A hollow shaft carries a robot's wrist drive through its forearm, round a second shaft that turns separately. Positions run forward from the rear bearing's rear face, in mm.

- Rear bearing 30 x 42 x 7: 0 to 7.
- Drive gear, bore 30: -32 to 0, held behind by a 1 mm shim and a 30 mm circlip. Key 8 x 5 x 20, middle at -17.
- Lip seals for a 32 mm shaft: 199 to 206 and 726 to 733.
- Two bearings 30 x 47 x 9: 734 to 752.
- Mitre gear, bore 30: 753 to 776. Same key, middle at 763.5.
- Inside: bearing 15 x 24 x 5 from -37 to -32, with 3 mm for a spring ahead of it; bearing 15 x 21 x 4 from 689.5 to 693.5; between them a 17 mm shaft.
- It goes in from the front, through both seals.
- 29 N m peak, 2440 rpm, little wind-up.
- 300 a year.

The seals ask for 32 mm and the gears for 30, so I start from bright 42CrMo4 tube with a 20 mm bore, turn its ends and grind the outside. The inner shaft keeps 1.5 mm of room all round.

Torsion is slight: 29 N m gives 5 N/mm² and winds the 780 mm between the keys by 0.19°. Between its bearings the bare tube would whirl near 8400 rpm, well above 2440.

The rear end is 30 mm as far as 9 mm, then a 4 mm cone leads up to 32. Groove and keyway thus pass the seals without cutting their lips. At the front the step back to 30 mm is the shoulder for the bearing pair.

The bore opens to 24 mm at the rear for the bearing and its spring. From 687.5 mm to the front end it is 21 mm, so the small bearing slides in from there. The weak place is the front keyway, which leaves a floor of 1.4 mm over that bore.

CAD program (build123d, mm):

```python
"""Tube shaft. Its axis is z, which runs forward; the rear bearing's rear face, from which the brief counts, lies at z = 158."""

import math
from dataclasses import dataclass
from build123d import *

X, Y, Z = Vector(1, 0, 0), Vector(0, 1, 0), Vector(0, 0, 1)
FOREARM_LENGTH = 975
EDGE = 0.5  # chamfer on turned corners
BACKLASH = 0.02
SHIM = 1  # the usual thickness of a shim, which is chosen at assembly


@dataclass(frozen=True)
class Key:
    """DIN 6885 parallel key, with the depths of its ways in shaft and hub. Form B has square ends, and its way is open at the shaft's end."""
    shaft: float
    width: float
    height: float
    length: float
    in_shaft: float
    in_hub: float
    form: str = "A"

    @property
    def way(self):
        return self.length + self.width * (self.form == "B")


KEY_15 = Key(15, 5, 5, 14, 3, 2.3, "B")
KEY_30 = Key(30, 8, 5, 20, 3.1, 2)  # low form, for the tube shaft


def spot(axis, level, u=0, v=0):
    """The point at a level on X, Y or Z; u and v are its other two coordinates, in the order x, y, z."""
    return Vector(level, u, v) if axis.X else Vector(u, level, v) if axis.Y else Vector(u, v, level)


def outline(points):
    """A face through corners (u, v), or (u, v, radius) where the corner is rounded."""
    if sum(a[0] * b[1] - b[0] * a[1] for a, b in zip(points, [*points[1:], points[0]])) < 0:
        points = points[::-1]
    with BuildSketch() as face:
        Polygon(*[p[:2] for p in points], align=None)
        for u, v, radius in (p for p in points if len(p) > 2 and p[2]):
            fillet(face.vertices().sort_by_distance((u, v, 0))[0], radius)
    return face.sketch


def level_plane(axis, level):
    return Plane.YZ.offset(level) if axis.X else Plane.XZ.offset(-level) if axis.Y else Plane.XY.offset(level)


def prism(shape, axis, start, end, draft=0, edge=0, mode=Mode.ADD):
    """Extrudes an outline from one level to another, with draft toward the end and that end's edges rounded."""
    face = level_plane(axis, start) * (outline(shape) if isinstance(shape, list) else shape)
    with BuildPart() as block:
        extrude(face, amount=abs(end - start), dir=axis * math.copysign(1, end - start), taper=draft)
        if edge:
            fillet([e for e in block.edges() if abs(e.center().dot(axis) - end) < 1e-3], edge)
    add(block.part, mode=mode)


def spun(profile, axis=Z, centre=(0, 0), mode=Mode.ADD):
    """Revolves corners (radius, level) about an axis."""
    origin, radial = spot(axis, 0, *centre), Y if axis.X else X
    revolve(Plane(origin, x_dir=radial, z_dir=radial.cross(axis)) * outline(profile), Axis(origin, axis), mode=mode)


def steps(start, *lands):
    """Corners (radius, level) of a stepped round, from lands (diameter, level at which it ends)."""
    corners = []
    for d, end in lands:
        corners += [(d / 2, start), (d / 2, end)]
        start = end
    return corners


def solid(side):
    """Closes one side of a profile along the axis."""
    return [(0, side[0][1]), *side, (0, side[-1][1])]


@dataclass(frozen=True)
class Turned:
    """A round piece: its outside and its bore as corners (radius, level) from one end to the other."""
    outside: list
    bore: list = ()
    edge: float = EDGE

    @property
    def profile(self):
        """The closed profile, every square outer corner chamfered."""
        corners = [*self.outside, *self.bore[::-1]] if self.bore else solid(self.outside)
        turn = math.copysign(1, self.outside[-1][1] - self.outside[0][1])
        broken = []
        for a, b, c in zip([corners[-1], *corners], corners, [*corners[1:], corners[0]]):
            back, on = Vector(*a) - Vector(*b), Vector(*c) - Vector(*b)
            if self.edge and b[0] and abs(back.dot(on)) < 1e-6 and on.cross(back).Z * turn > 0 and min(back.length, on.length) > 2 * self.edge:
                broken += [(b[0] + v.X / v.length * self.edge, b[1] + v.Y / v.length * self.edge) for v in (back, on)]
            else:
                broken.append(b)
        return broken


def machine(cuts):
    """Takes faces, seats and holes out of the piece in hand."""
    if cuts:
        add([shape for cut in cuts for shape in cut.shapes()], mode=Mode.SUBTRACT)


def shaft_keyway(key, middle):
    with BuildSketch() as way:
        with Locations((0, middle)):
            SlotOverall(key.way, key.width, rotation=90)
    prism(way.sketch, X, key.shaft / 2 - key.in_shaft, key.shaft, mode=Mode.SUBTRACT)


@dataclass(frozen=True)
class Spur:
    """A spur gear: its teeth between two levels, on a turned blank."""
    module: float
    teeth: int
    start: float
    end: float

    @property
    def radius(self):
        return self.module * self.teeth / 2

    @property
    def tip(self):
        return self.module * (self.teeth + 2)

    @property
    def backlash(self):
        return BACKLASH * self.module


@dataclass(frozen=True)
class Mitre:
    """A mitre gear with its apex at the origin and its back toward +z."""
    module: float
    teeth: int
    face: float
    front: float
    back: float
    hub: float
    key: Key

    @property
    def mount(self):
        """The level of the face that carries it, behind its shim, which touches a bearing's inner ring alone."""
        return self.back + SHIM


CIRCLIP_GROOVE, CIRCLIP_WIDTH = 28.6, 1.5
J4_GEAR, J5_GEAR, J6_GEAR = Spur(2, 83, 158, 176), Spur(2, 48, 126, 142), Spur(2, 37, 105, 119)
TUBE_SHAFT_D = 32
TUBE_SHAFT_END = KEY_30.shaft
TUBE_SHAFT_BORE = 20
TUBE_REAR_BEARING, TUBE_FRONT_BEARING, INNER_BEARING = (30, 42, 7), (30, 47, 9), (15, 24, 5)
TUBE_REAR = J6_GEAR.end + 2
LARGE_MITRE = Mitre(2.5, 26, 11, 30, 64, 45, KEY_30)
SMALL_MITRE = Mitre(2, 20, 9, 14, 29, 30, KEY_15)
LARGE_KEY_AT = LARGE_MITRE.back - KEY_30.length / 2 - 0.5
CROSS_BEARING = (15, 35, 11)
STEADY_BEARING = (15, 21, 4)
CROSS_BEARING_END = SMALL_MITRE.mount + CROSS_BEARING[2]  # each small mitre gear has such a bearing right behind it; that of the inner shaft sits in the large gear
NOSE_BEARING_AT = FOREARM_LENGTH - CROSS_BEARING_END
TUBE_FRONT = NOSE_BEARING_AT - 0.5
NECK_BEARING_AT = FOREARM_LENGTH - LARGE_MITRE.mount - 2 * TUBE_FRONT_BEARING[2]
STEADY_AT = TUBE_FRONT - 86  # a third bearing shortens the inner shaft's span, which then whirls above 4000 rpm; its seals close the tube's bore
CIRCLIP_AT = J5_GEAR.start - SHIM - CIRCLIP_WIDTH  # a shim under the circlip takes up the tube's play
SPRING_SEAT = TUBE_REAR + INNER_BEARING[2]
SPRING_GAP = 3
TUBE_STEP = J4_GEAR.start + TUBE_REAR_BEARING[2] + 2  # the rear end, with its groove and keyway, passes clear through both lip seals, and a cone follows
TUBE_SHAFT = Turned([*steps(TUBE_REAR, (TUBE_SHAFT_END, CIRCLIP_AT - 0.1), (CIRCLIP_GROOVE, J5_GEAR.start - SHIM), (TUBE_SHAFT_END, TUBE_STEP)), *steps(TUBE_STEP + 4, (TUBE_SHAFT_D, NECK_BEARING_AT), (TUBE_SHAFT_END, TUBE_FRONT))],
                    steps(TUBE_REAR, (INNER_BEARING[1], SPRING_SEAT + SPRING_GAP), (TUBE_SHAFT_BORE, STEADY_AT - 2), (STEADY_BEARING[1], TUBE_FRONT)), 0.3)
TUBE_KEYS = (J5_GEAR.start + 15, FOREARM_LENGTH - LARGE_KEY_AT)
shape = TUBE_SHAFT
key = KEY_30
key_middles = TUBE_KEYS
cuts = ()

with BuildPart() as shaft:
    spun(shape.profile)
    for middle in key_middles:
        shaft_keyway(key, middle)
    machine(cuts)

result = shaft.part
```
